Roof, sides and back of a four-port QSFP cage; 100,000 a year. Sizes in mm: x from centre, y from mouth, z from 2.05 under the board's top.

- Ports 18.75 x 8.9, pitch 19, floor at z 2.55.
- Press-fit holes 1.05: x −38, y 17.4/26.4/35.4/44.4/55.1; x 38, y 12.9/21.9/30.9/39.9/50.6.
- Ground pads, without holes, under the back.
- Each side latches a module (0.2 side play) at y 17.7, 62.5 N. Stops at y 47.6, 60 N; module top z 11.05.
- Divider tabs 1.3 wide: x 0/±19, y 8.3/10.1/32/56. Divider hooks, 0.25 thick, pass the back at x 0/±19, z 2.05–3.2.
- Floor plate's side windows 1.8 x 1.7, z 4.5: left y 12.7/32.4, right y 25/35.4.
- Per port: sink from y 14.7, to be stopped from sliding forward; its boss 13.2 wide, y 19.1–47.5; clip hooks at ±4.5, y 13.65–14.25, top z 12.15; clip's rear windows at ±4.5, z 9.95; pipe peg 1.4, y 10.2.
- Organiser from y 60.45, z 4.4–7: keys x ±4.75, snap arms x ±14.5/±23.5.
- Grounding-spring tails: y 7.9–9.4.

Everything here can come from one blank, so I stamp it in a progressive die from half-hard nickel silver, 0.25 thick. Only the pins and ground fingers then need tin.

The back is folded from the roof, which leaves no seam along the top. Its ears lap the sides and catch on lanced barbs.

Each latch is a flap 7 long and 2.3 wide, leaning in 5°. The pull loads it as a strut: π²EI/L² = 75 N against 62.5 N. That margin is thin and needs a test.

The stops are tabs 10 wide, folded down from the rear edges of the sink windows. With 60 N at the module's top edge they see 60 x 0.525 / 0.104 = 302 MPa.

The board has no holes under the back, so twelve fingers in the rear hem reach 0.15 below the board's surface and press on its pads.

Raised loops, 0.7 high, take the clip hooks. A collar 0.25 high doubles the grip length for each pipe peg.

CAD program (CadQuery, mm):

```python
"""Shell. Roof, side walls and rear wall are one blank."""

import cadquery as cq
from math import copysign, cos, radians, sin, tan

T, SLIT, CORNER = 0.25, 0.25, 0.4  # strip, cut round a tongue, outline radius
R, REAR_R = 0.25, 0.4  # inner bend radii; the rear wall and the stops are folded along the grain
PLAY, MOULD_PLAY = 0.05, 0.1  # a side, round tabs of sheet and of plastic in their slots
PORTS, PITCH, PORT_H = 4, 19, 8.9  # QSFP cage (SFF-8662): ports 18.75 x 8.9
LENGTH, BOARD = 60.2, 2.05  # to the rear wall; seating plane
FLOOR = BOARD + 2 * T  # the bottom plate lies on the dividers' bent tabs, and these on the board
CEILING, MID = FLOOR + PORT_H, FLOOR + PORT_H / 2
ROOF, BACK = CEILING + T, LENGTH + T
SIDES = (-1, 1)
PORT_X = [(i - (PORTS - 1) / 2) * PITCH for i in range(PORTS)]
DIVIDER_X = [x + PITCH / 2 for x in PORT_X[:-1]]
WALL_X = PORTS * PITCH / 2  # middle of a side wall
INSIDE, OUTSIDE = WALL_X - T / 2, WALL_X + T / 2
POSTS = 47.5
PINS = {-1: [POSTS - d for d in (30.1, 21.1, 12.1, 3.1, -7.6)],
        1: [POSTS - d for d in (34.6, 25.6, 16.6, 7.6, -3.1)]}  # right row
PIN_W, PIN_NECK, PIN_TIP, EYE_W, EYE_L, EYE_Z = 1.3, 0.9, 0.6, 0.45, 1.3, 1.1  # 1.2 wide once rounded
SHOULDER, PAD, CORNER_FOOT = 1.8, 4, 1
HEM, GROUND_PRESS = BOARD + 0.2, 0.15  # lower edge of the rear wall; finger tips under the seating plane
GROUND_FINGERS = (3, 6)
GROUND_L = 5
BEAM_H, BEAM_SLIT = 0.4, 0.3  # those of the rear wall lie in its plane
LATCH_TIP, LATCH_W, LATCH_ANGLE = 17.7, 2.3, 5  # full width to the tip, as a pull on the module loads it as a strut
LATCH_L = 7
LATCH_OFF = (LATCH_W + SLIT) / 2
STOP_Y, STOP_W, STOP_DROP = LATCH_TIP + 29.9, 10, 1.4
WINDOW_Y, WINDOW_W = 19, 13.4  # under each sink
BARB_W, BARB_L, BARB_ANGLE, CATCH_W, CATCH_L = 1.1, 1.3, 16, 1.8, 1.7  # a barb stands 0.34 proud
NOSE = 10.1
FLOOR_END = 42.6  # open behind for the connectors
FLAP_END = {-1: 41.2, 1: FLOOR_END}
FLAP_BARBS, FLAP_BARB_Z = {-1: (12.7, 32.4), 1: (25, 35.4)}, 4
RIM_Y, RIM_LOW, EAR_Y, EAR_TOP = 58.7, 3.5, 55.5, 6.9
EAR_BARB_Y, EAR_BARB_Z = 57.7, (RIM_LOW + EAR_TOP) / 2
TAB_W = 1.3
ROOF_TABS = list(zip((8.3, 10.1, 32, 56), SIDES * 2))  # y, and the side to which it is bent
NOTCH_Z = 3.2
LOOP_X, LOOP_L, LOOP_W, LOOP_H = 4.5, 4.4, 1, 0.7  # hold the clip's hooks and stop the sink
PORT_FINGERS, SIDE_FINGERS = (6, 2.95), (3, 2.85)  # count, pitch
TAIL_Y = 7.9
TAIL_SLOT_L = 1.7
TAIL_SLOT_W = 1
SINK_Y = 35.7
SINK_FRONT = -21
LOOP_Y = SINK_Y + SINK_FRONT - PLAY - LOOP_W / 2  # the loops stop the sink before a leaving module drags its boss on to the window's edge
CLIP_BARB_Z = 10.4
POST_Y = 10.2
COLLAR_D = 1.4
COLLAR_H = T
RACK_Z = 4.4
RACK_H = 2.6
RACK_TOP = RACK_Z + RACK_H
KEY_X = 4.75
KEY_W = 2
ARM_X = (14.5, 23.5)
ARM_T = 0.8
ARM_BARB = 0.3


def frame(origin, along, toward):
    """The place of a strip that runs along one way and bends toward another."""
    return cq.Location(cq.Plane(origin, along, cq.Vector(*along).cross(cq.Vector(*toward))))


def place(part, places):
    """Copies of a part, one at each place."""
    return cq.Workplane().newObject([shape.moved(at) for at in places for shape in part.vals()])


def strip(radius, angle, flat, width):
    """A bent strip, from its middle line: along +x, bending toward +y, then flat."""
    turn = radians(angle)

    def on_bend(r, a):
        return r * sin(a), radius + T / 2 - r * cos(a)

    outline = (
        cq.Workplane("XY", origin=(0, 0, -width / 2))
        .moveTo(0, -T / 2)
        .threePointArc(on_bend(radius + T, turn / 2), on_bend(radius + T, turn))
    )
    if flat:
        outline = outline.polarLine(flat, angle)
    outline = outline.polarLine(T, angle + 90)
    if flat:
        outline = outline.polarLine(-flat, angle)
    return outline.threePointArc(on_bend(radius, turn / 2), (0, T / 2)).close().extrude(width)


def patch(plane, x0, x1, y0, y1):
    """A rectangle between four edges, on the given workplane."""
    return plane.moveTo((x0 + x1) / 2, (y0 + y1) / 2).rect(abs(x1 - x0), abs(y1 - y0))


def lances(body, places, width, length, angle):
    """Cuts tongues free on three sides, with round ends to the slits, and bends them."""
    opening = cq.Workplane("XY").box(length + SLIT, 2 * T, width + 2 * SLIT, centered=(False, True, True))
    ends = (
        cq.Workplane("XZ", origin=(0, T, 0))
        .pushPoints([(0, side * (width + SLIT) / 2) for side in SIDES])
        .circle(SLIT / 2)
        .extrude(2 * T)
    )
    tongue = strip(R, angle, length - radians(angle) * (R + T / 2), width)
    return body.cut(place(opening, places)).cut(place(ends, places)).union(place(tongue, places))


def latches(body, roots):
    """Latch flaps, each at (x, the side to which it leans)."""
    places = [frame((x, LATCH_TIP - LATCH_L, MID + lean * LATCH_OFF), (0, 1, 0), (lean, 0, 0)) for x, lean in roots]
    return lances(body, places, LATCH_W, LATCH_L, LATCH_ANGLE)


def barbs(body, places):
    return lances(body, places, BARB_W, BARB_L, BARB_ANGLE)


def pins(wall, places):
    """Shoulders and needle's-eye pins under a wall."""
    half = [(PIN_NECK / 2, BOARD), (PIN_W / 2, BOARD / 2), (PIN_TIP / 2, 0)]
    outline = (
        cq.Sketch()
        .polygon(half[::-1] + [(-y, z) for y, z in half] + half[-1:])
        .vertices("not (<Y or >Y)")
        .fillet(PIN_W)
        .reset()
        .vertices("<Y")
        .fillet(PIN_TIP / 2)
        .reset()
    )
    eye = cq.Workplane("YZ").center(0, EYE_Z).slot2D(EYE_L, EYE_W, 90).extrude(T)
    pin = cq.Workplane("YZ").placeSketch(outline).extrude(T).cut(eye)
    for y in places:
        top = PAD if y > FLOOR_END else SHOULDER
        shoulder = (
            cq.Workplane("YZ")
            .polyline([(-SHOULDER / 2, BOARD), (SHOULDER / 2, BOARD), (top / 2, FLOOR + R), (-top / 2, FLOOR + R)])
            .close()
            .extrude(T)
        )
        wall = wall.union(shoulder.union(pin).translate((0, y, 0)))
    return wall


def finger_places(count, pitch):
    return [(i - (count - 1) / 2) * pitch for i in range(count)]


def tail_slots():
    """Slots for the inner fingers in the roof."""
    return (
        cq.Workplane("XY", origin=(0, 0, CEILING))
        .pushPoints([(x + dx, TAIL_Y + TAIL_SLOT_L / 2) for x in PORT_X for dx in finger_places(*PORT_FINGERS)])
        .rect(TAIL_SLOT_W, TAIL_SLOT_L)
        .extrude(T)
        .edges("|Z")
        .fillet(CORNER / 2)
    )


def wall_tail_slots():
    """The same in an upright wall."""
    return (
        cq.Workplane("YZ")
        .pushPoints([(TAIL_Y + TAIL_SLOT_L / 2, MID + dz) for dz in finger_places(*SIDE_FINGERS)])
        .rect(TAIL_SLOT_L, TAIL_SLOT_W)
        .extrude(T)
        .edges("|X")
        .fillet(CORNER / 2)
    )


def rear_wall():
    """Ground fingers and notches along the hem, windows for the organiser"""
    toe = HEM - BOARD + GROUND_PRESS
    fingers = [cq.Location((x + dx, 0, 0)) for x in PORT_X if x > 0 for dx in finger_places(*GROUND_FINGERS)]
    slit = (
        cq.Workplane("XZ", origin=(0, BACK, HEM))
        .moveTo(GROUND_L / 2, 0)
        .lineTo(GROUND_L / 2, BEAM_H)
        .lineTo(-(GROUND_L + BEAM_SLIT) / 2, BEAM_H)
        .tangentArcPoint((0, BEAM_SLIT))
        .lineTo((GROUND_L + BEAM_SLIT) / 2, BEAM_H + BEAM_SLIT)
        .tangentArcPoint((BEAM_SLIT / 2, -BEAM_SLIT / 2))
        .lineTo(GROUND_L / 2 + BEAM_SLIT, 0)
        .close()
        .extrude(T)
    )
    tip = (
        cq.Workplane("XZ", origin=(0, BACK, HEM))
        .moveTo(GROUND_L / 2, 0)
        .threePointArc((GROUND_L / 2 - toe, -toe), (GROUND_L / 2 - 2 * toe, 0))
        .close()
        .extrude(T)
    )
    wall = patch(cq.Workplane("XZ", origin=(0, BACK, 0)), 0, INSIDE + PLAY, HEM, CEILING - REAR_R).extrude(T)
    wall = wall.cut(place(slit, fingers)).union(place(tip, fingers))
    for x0, x1 in [(KEY_X - KEY_W / 2, KEY_X + KEY_W / 2), *[(x - ARM_T / 2 - ARM_BARB, x + ARM_T / 2) for x in ARM_X]]:
        wall = patch(wall, x0 - PLAY, x1 + PLAY, RACK_Z - MOULD_PLAY, RACK_TOP + MOULD_PLAY).cutBlind(T)
    wall = wall.mirror("YZ", union=True)
    for x in DIVIDER_X:
        wall = patch(wall, x - T / 2 - PLAY, x + T / 2 + PLAY, BOARD, NOTCH_Z + PLAY).cutBlind(T)
    return wall


end, fold_z = LENGTH - REAR_R, CEILING - REAR_R
loops = [(x + side * LOOP_X, LOOP_Y) for x in PORT_X for side in SIDES]
ramp = [(-LOOP_L / 2, 0), (LOOP_H - LOOP_L / 2, LOOP_H), (LOOP_L / 2 - LOOP_H, LOOP_H), (LOOP_L / 2, 0)]
mitre = T / 2 * tan(radians(45 / 2))

# side walls
walls = []
for side in SIDES:
    wall = (
        cq.Workplane("YZ")
        .polyline([
            (0, FLOOR), (NOSE, FLOOR), (NOSE, FLOOR + R),
            (FLAP_END[side] + SLIT, FLOOR + R), (FLAP_END[side] + SLIT, FLOOR),
            (end - 2 * CORNER_FOOT, FLOOR), (end - CORNER_FOOT, BOARD), (end, BOARD),
            (end, CEILING - R), (0, CEILING - R),
        ])
        .close()
        .extrude(T)
        .cut(wall_tail_slots())
    )
    walls.append(pins(wall, PINS[side]).translate((side * WALL_X - T / 2, 0, 0)))
shell = walls[0].union(walls[1])
shell = latches(shell, [(side * WALL_X, -side) for side in SIDES])
shell = barbs(
    shell,
    [frame((side * WALL_X, y, FLAP_BARB_Z), (0, 0, 1), (side, 0, 0)) for side in SIDES for y in FLAP_BARBS[side]]
    + [frame((side * WALL_X, EAR_BARB_Y, EAR_BARB_Z), (0, -1, 0), (side, 0, 0)) for side in SIDES],
)
shell = shell.union(place(
    strip(R, 90, 0, end),
    [frame((side * (INSIDE - R), end / 2, ROOF - T / 2), (side, 0, 0), (0, 0, -1)) for side in SIDES],
))

# roof
roof = patch(cq.Workplane("XY", origin=(0, 0, CEILING)), R - INSIDE, INSIDE - R, 0, end).extrude(T)
for x in PORT_X:
    roof = patch(roof, x - WINDOW_W / 2, x + WINDOW_W / 2, WINDOW_Y, STOP_Y + T + REAR_R).cutBlind(T)
roof = (
    roof.pushPoints([(x, POST_Y) for x in PORT_X])
    .circle(COLLAR_D / 2)
    .cutBlind(T)
    .pushPoints(loops)
    .rect(LOOP_L, LOOP_W)
    .cutBlind(T)
    # slots for the dividers' tabs, with room for the bend on its side
    .pushPoints([(x + side * (R - PLAY) / 2, y) for x in DIVIDER_X for y, side in ROOF_TABS])
    .rect(T + R + PLAY, TAB_W + 2 * PLAY)
    .cutBlind(T)
    .cut(tail_slots())
)
shell = shell.union(roof)

# module stops
shell = shell.union(place(
    strip(REAR_R, 90, STOP_DROP - REAR_R, STOP_W),
    [frame((x, STOP_Y + T + REAR_R, ROOF - T / 2), (0, -1, 0), (0, 0, -1)) for x in PORT_X],
))

# loops
loop = (
    cq.Workplane("XZ", origin=(0, LOOP_W / 2, ROOF))
    .polyline([(x - copysign(mitre, x), z - T) for x, z in ramp]
              + [(x + copysign(mitre, x), z) for x, z in ramp[::-1]])
    .close()
    .extrude(LOOP_W)
)
shell = shell.union(place(loop, [cq.Location((x, y, 0)) for x, y in loops]))

# collars for the pipes' pegs
collars = (
    cq.Workplane("XY", origin=(0, 0, ROOF))
    .pushPoints([(x, POST_Y) for x in PORT_X])
    .circle((COLLAR_D + T) / 2)
    .circle(COLLAR_D / 2)
    .extrude(COLLAR_H)
)
shell = shell.union(collars)

# rear wall
shell = shell.union(place(
    strip(REAR_R, 90, 0, 2 * (INSIDE - R - SLIT)),
    [frame((0, end, ROOF - T / 2), (0, 1, 0), (0, 0, -1))],
))
shell = shell.union(rear_wall())
shell = barbs(
    shell,
    [frame((x + side * LOOP_X, LENGTH + T / 2, CLIP_BARB_Z), (0, 0, -1), (0, 1, 0)) for x in PORT_X for side in SIDES],
)

# its rims and ears lap the side walls
ear = (
    cq.Sketch()
    .polygon([
        (EAR_Y, RIM_LOW), (LENGTH - R, RIM_LOW), (LENGTH - R, fold_z),
        (RIM_Y, fold_z), (RIM_Y, EAR_TOP), (EAR_Y, EAR_TOP), (EAR_Y, RIM_LOW),
    ])
    .vertices("not >X")
    .fillet(CORNER)
    .reset()
    .push([(EAR_BARB_Y - BARB_L + CATCH_L / 2, EAR_BARB_Z)])
    .rect(CATCH_L, CATCH_W, mode="s")
    .reset()
)
for side in SIDES:
    rim = place(
        strip(R, 90, 0, fold_z - RIM_LOW),
        [frame((side * (INSIDE + PLAY), LENGTH + T / 2, (RIM_LOW + fold_z) / 2), (side, 0, 0), (0, -1, 0))],
    )
    flap = cq.Workplane("YZ", origin=(side * (OUTSIDE + PLAY), 0, 0)).placeSketch(ear).extrude(side * T)
    shell = shell.union(rim).union(flap)

result = shell
```
